In a robot's track tensioner, this strut carries the track's force from the idler wheel's axle to an adjusting nut. Along the common axis, the nut's face is 294 mm from the near side of the 22 mm steel axle at the normal setting. The strut is fixed to the axle, and must let it back off 4 mm before it meets the nut. It lies inside a box section, which the axle crosses, and their joint can be reached only through the open end beyond the axle. A coil spring with a 30 mm bore surrounds the strut, and the spring's far seat is fixed to the strut 125 mm from the nut's face. The nut's M16 spindle reaches past the nut into the same space, with a 20 mm pin across its tip, and turns there. At peak drive the strut is pressed with about 3.6 kN. Twenty are needed a year.

The spindle has to run inside the strut and the spring outside it, so the strut is a tube, and its neighbours leave little choice of size. An outside diameter of 28 mm keeps 1 mm to the spring all round. A 3 mm wall leaves a 22 mm bore, which clears the spindle's pin by 1 mm at each end.

From its free end to the near side of the axle the tube measures 294 - 4 = 290 mm, so the end of the tube itself is the stop that the nut meets.

The section of 236 mm² carries 3.6 kN at 15 MPa, and a tube this short and stout is far from buckling. Plain S235 is therefore strong enough, and it welds readily to a steel axle. The piece is sawn from stock tube, but a square end doesn't suit the joint with the axle: it touches the round axle at only two spots, each as long as the 3 mm wall, and the axle hides both from the welder. The tube therefore runs on by 11 mm to the middle of the axle, 301 mm in all, and has a half-round notch, 11 mm deep, in that end. The notch is 22.2 mm across, which gives the 22 mm axle 0.2 mm of play, so that its floor seats on the axle, 290 mm from the stop. The two tongues beside the notch can be welded to the axle from the open end.

The part in FreeCAD (millimetres):

```python
"""Push tube. z runs from its free end, 4 mm from the nut's face at the normal setting, to the axle."""

import FreeCAD as App
import Part
from FreeCAD import Vector

AXLE_D = 22
AXLE_HOLE = 22.2
IDLER = (510, 260)
RECOIL = 4
NUT_PLATE = (63, 43, 15)
NUT_X = 190
PUSH_TUBE = (28, 3)
IDLER_SPRING_X = NUT_X + NUT_PLATE[2]
PUSH_XS = IDLER_SPRING_X + RECOIL, IDLER[0] - AXLE_D / 2

length = IDLER[0] - PUSH_XS[0]  # to the middle of the axle
tube = Part.makeCylinder(PUSH_TUBE[0] / 2, length)
bore = Part.makeCylinder(PUSH_TUBE[0] / 2 - PUSH_TUBE[1], length + 2, Vector(0, 0, -1))
# a notch, whose floor seats on the axle
notch = Part.makeCylinder(
    AXLE_HOLE / 2,
    2 * PUSH_TUBE[0],
    Vector(-PUSH_TUBE[0], 0, PUSH_XS[1] - PUSH_XS[0] + AXLE_HOLE / 2),
    Vector(1, 0, 0),
)

result = tube.cut(bore).cut(notch)
Part.show(result)
```
